A stainless Tr10×2 screw turning at up to 1,200 rpm raises and lowers the carriage of a wafer lift through this nut, with 111 N in normal lifting and 320 N at the drive's limit, greased twice a year, in air. The carriage is 20 mm thick and has a 16.5 mm bore on the screw's axis and three M3 threads, 8 mm deep, on a 23 mm circle round it in its top face, one of them to the right; above that face a space 33 mm in diameter and 11 mm high is free, and open to the front. Weight pushes the carriage down at all times, with air pressure added under vacuum, fresh grease must come from the front, and the yearly need is 100.

Sliding against stainless steel calls for a different metal, so I turn the nut from CuSn12 bronze. Between its countersunk ends it has 13 mm of full thread, or 6.5 turns. Each turn bears on π × 9 × 1 = 28 mm², so 111 N gives 0.6 MPa and 320 N gives 1.7 MPa.

The thread has 0.1 mm of axial play. This does not disturb the height, because the load always keeps the nut on the same flank.

The body is 16 mm in diameter in the 16.5 mm bore, and the flange holes are 3.4 mm for M3. The nut can thus move 0.2 mm to any side and settle on the screw before it is tightened. A 29.5 mm flange gives the three screw heads full support.

The flange is 5 mm thick, which leaves 1 mm above and below an M3 thread for a grease nipple in its front edge. From there a 1.5 mm passage leads to the thread.

The part in CadQuery (millimetres):

```python
"""Drive nut."""

import math
import cadquery as cq

PITCH = {3: 0.5, 4: 0.7, 5: 0.8, 6: 1, 8: 1.25}
CLEAR = {3: 3.4, 4: 4.5, 5: 5.5, 6: 6.6}
LEAD_IN = 0.5
NIPPLE_THREAD = 3
GREASE_WAY = 1.5
CARRIAGE_TOP = 246
SCREW_D = 10
LEAD = 2
THREAD_Z = (153, 255)
NUT_D, NUT_L, NUT_FLANGE_D, NUT_FLANGE_T, NUT_PCD = 16, 11, 29.5, 5, 23
NUT_ROOT = 10.5
NUT_PLAY = 0.1
NUT_MOUTH = 11
NUT_NIPPLE = (0, NUT_FLANGE_D / 2, NUT_FLANGE_T / 2)


def turned(*outline):
    """Revolves (diameter, z) corners about z."""
    return cq.Workplane("XZ").polyline([(d / 2, z) for d, z in outline]).close().revolve(360, (0, 0, 0), (0, 1, 0))


def tapped(point, d, depth):
    """Blind thread along y, drilled three pitches deeper, with the drill's cone at its end."""
    drill, end = d - PITCH[d], depth + 3 * PITCH[d]
    return (
        cq.Workplane("XY", origin=point)
        .polyline([(0, 0), (d / 2, 0), (d / 2, -depth), (drill / 2, -depth), (drill / 2, -end), (0, -end - 0.3 * drill)])
        .close()
        .revolve(360, (0, 0, 0), (0, 1, 0))
    )


def thread_turn(root, mouth, play=0):
    """One turn of the trapezoidal groove: 30 degrees between its flanks, and half a lead wide on the pitch circle."""
    pitch_d, way = SCREW_D - LEAD / 2, math.copysign(1, mouth - root)
    widths = [(d / 2, LEAD / 4 + play / 2 + way * (d - pitch_d) / 2 * math.tan(math.radians(15))) for d in sorted((root, mouth))]
    path = cq.Wire.makeHelix(LEAD, LEAD, SCREW_D / 2)
    return (
        cq.Workplane("XZ")
        .polyline([(r, -w) for r, w in widths] + widths[::-1])
        .close()
        .sweep(path, isFrenet=True)
        .solids()
        .val()
    )


def cut_thread(body, turn, start, count):
    turns = [turn.moved(cq.Location((0, 0, start + k * LEAD), (0, 0, 1), 45)) for k in range(count)]
    return cq.Workplane(obj=body.val().cut(*turns)).clean()


def drive_nut_blank():
    # z = 0 is under its flange; both ends of the thread are countersunk
    bore = SCREW_D - LEAD
    sink = (NUT_MOUTH - bore) / 2
    blank = turned((bore, sink - NUT_L), (NUT_MOUTH, -NUT_L), (NUT_D - 2 * LEAD_IN, -NUT_L), (NUT_D, LEAD_IN - NUT_L), (NUT_D, 0),
                   (NUT_FLANGE_D, 0), (NUT_FLANGE_D, NUT_FLANGE_T), (NUT_MOUTH, NUT_FLANGE_T), (bore, NUT_FLANGE_T - sink))
    screws = cq.Workplane("XY").polarArray(NUT_PCD / 2, 0, 360, 3).circle(CLEAR[3] / 2).extrude(NUT_FLANGE_T)
    return blank.cut(screws).cut(tapped(NUT_NIPPLE, 3, NIPPLE_THREAD + 1))


ridge = (THREAD_Z[0] - LEAD / 4 - CARRIAGE_TOP + NUT_L) % LEAD  # of the screw, above the nut's lower end
blank, turn = drive_nut_blank(), thread_turn(NUT_ROOT, SCREW_D - LEAD - 0.4, NUT_PLAY)
nut = cut_thread(blank, turn, ridge - NUT_L - 2 * LEAD, round((NUT_L + NUT_FLANGE_T) / LEAD) + 2)
grease_way = cq.Workplane("XZ", origin=NUT_NIPPLE).circle(GREASE_WAY / 2).extrude(NUT_FLANGE_D / 2)

result = nut.cut(grease_way)
```
